Under the front plate of a washing drone, this part encloses a 50 x 44 x 18 mm voltage converter and carries a bracket with valves, about 1.3 kg together, and a camera on its underside. With y measured forward from its rear edge and x from the centreline, four M4 screws come down through the 3 mm plate at (±36, 17) and (±36, 85) into the bracket's tapped 4 mm wall; the camera takes two M3 screws at (±20, 109), cables leave downward at (0, 109) and (3, 23), and a servo cable enters from the front at x -44, 14 mm below the plate. A yoke blocks the space from y 120 on, spray comes from all sides, and 600 are needed a year.

The housing must shed water and also pass the bracket's clamping force up to the plate. I mould it in PA6-GF30 as a tub, open at the top where the plate closes it: 130 x 118 x 52 mm with 2.5 mm walls and 1.5° of draft.

The screws run through four pillars, which take the clamping force instead of the thin walls. Each pillar tapers from 10.8 mm at the floor to 9.2 mm at the top, and a 2 mm rib ties it to the side wall. The height suits a standard M4 x 60 screw: 3 + 52 + 4 = 59 mm. The converter lies on the floor between the pillars with more than 5 mm to spare on each side.

The floor holes for camera and cables lie along the mould's opening direction, so they are moulded in. The servo cable's 6 mm hole faces forward and would need a slide in the mould; at 600 a year I drill it.

CAD program (CadQuery, mm):

```python
"""Nose housing, as it hangs: y runs forward and is 260 at the rear edge, where the brief's y is 0; z = 0 is the plate's underside."""

import math
import cadquery as cq

PLATE_IN = 260
NOSE_SCREWS = [(x, y) for x in (-36, 36) for y in (277, 345)]
NOSE_W, NOSE_Y, NOSE_H, NOSE_WALL = 130, (PLATE_IN, 378), 52, 2.5
CAMERA_SCREWS = [(-20, 369), (20, 369)]
NOSE_FLOOR_LEADS, SERVO_LEAD = [(0, 369), (3, 283)], (-44, -14)


def nose_body(inset=0):
    outline = (
        cq.Sketch()
        .rect(NOSE_W - 2 * inset, NOSE_Y[1] - NOSE_Y[0] - 2 * inset)
        .vertices()
        .fillet(14 - inset)
    )
    return (
        cq.Workplane("XY", origin=(0, sum(NOSE_Y) / 2, 0))
        .placeSketch(outline)
        .extrude(inset - NOSE_H, taper=1.5)
        .faces("<Z")
        .edges()
        .fillet(4 - inset)
    )


def nose_bores():
    bores = cq.Workplane("XY")
    for x, y in NOSE_SCREWS:
        bores = bores.add(cq.Solid.makeCone(2.9, 2.3, NOSE_H, pnt=cq.Vector(x, y, -NOSE_H)))
    return bores.combine()


def floor_holes(places, d):
    return (
        cq.Workplane("XY", origin=(0, 0, -NOSE_H))
        .pushPoints(places)
        .circle(d / 2)
        .extrude(NOSE_WALL + 0.1)
    )


drilled = True

housing = nose_body().cut(nose_body(NOSE_WALL))

for x, y in NOSE_SCREWS:  # pillars round the long screws, each tied to the wall
    rib = (
        cq.Workplane("XY", origin=(0, 0, NOSE_WALL - NOSE_H))
        .center(math.copysign((abs(x) + NOSE_W / 2 - 2.4) / 2, x), y)
        .rect(NOSE_W / 2 - 2.4 - abs(x), 2)
        .extrude(20, taper=0.6)
    )
    pillar = cq.Workplane(obj=cq.Solid.makeCone(5.4, 4.6, NOSE_H - 1, pnt=cq.Vector(x, y, 1 - NOSE_H)))
    housing = housing.union(rib).union(pillar)

housing = housing.cut(nose_bores())
for places, d in ((CAMERA_SCREWS, 3.4), (NOSE_FLOOR_LEADS, 6)):
    housing = housing.cut(floor_holes(places, d))

if drilled:
    # the servo's lead
    housing = housing.cut(
        cq.Workplane("XZ", origin=(0, NOSE_Y[1], 0)).center(*SERVO_LEAD).circle(6 / 2).extrude(5)
    )

result = housing
```
